When a leaf spring flattens it grows longer, so one end must swing. On this tractor a pair of these parts joins that end to the frame, one on each side of the spring. With four springs and 60 tractors, that makes 480 a year.

- Upper pivot on the frame, lower pivot in the spring's eye, 130 mm apart.
- At both, an M16 bolt clamps the part against the end of a steel sleeve, 26 mm outside. Rubber round the sleeve does the turning.
- At the rear springs the frame's underside is 45 mm above the upper pivot. At the front springs the frame stays between the pair.
- The frame stands on the spring through these parts, so they are pushed, not pulled. Worst load on a pair is 23 kN, with the spring at full bump and full drive torque.
- Wet, salty, gritty.

Since the rubber takes the motion, the part needs no bearing: two clamped holes and the steel between them. It is a flat link, laser-cut from 8 mm S355 and painted.

The outline is two 22 mm radii joined by straight flanks, so it is 44 mm wide. The ends cover the sleeve's 26 mm face all round and stay 23 mm below the frame at the rear. The holes are 16.5 mm, a close fit on M16, to limit slip before the bolts are tight.

Each link takes half the pair's load, 11.5 kN. Beside a hole (44 - 16.5) × 8 = 220 mm² remain, so 52 MPa.

As it is pushed, buckling matters too. Taken as pinned over 130 mm, the section of 44 × 8 mm gives way at about 105 kN, some nine times the load.

The shape is symmetric, so it cannot be fitted the wrong way round.

CAD program (OpenSCAD, mm):

```openscad
// Shackle plate.

$fn = 96;

PIN_D = 16;
LINK_T = 8;
SHACKLE = 130;
END_R = 22;

// u is x and v is z; it faces right.
module side_view() {
    rotate([90, 0, 0]) children();
}

// The area inside a belt laid round the two ends.
module belt() {
    hull()
        for (v = [0, SHACKLE])
            translate([0, v]) circle(r = END_R);
}

module holes() {
    for (v = [0, SHACKLE])
        translate([0, v]) circle(d = PIN_D + 0.5);
}

module shackle() {
    side_view()
        linear_extrude(height = LINK_T, center = true)
            difference() {
                belt();
                holes();
            }
}

shackle();
```
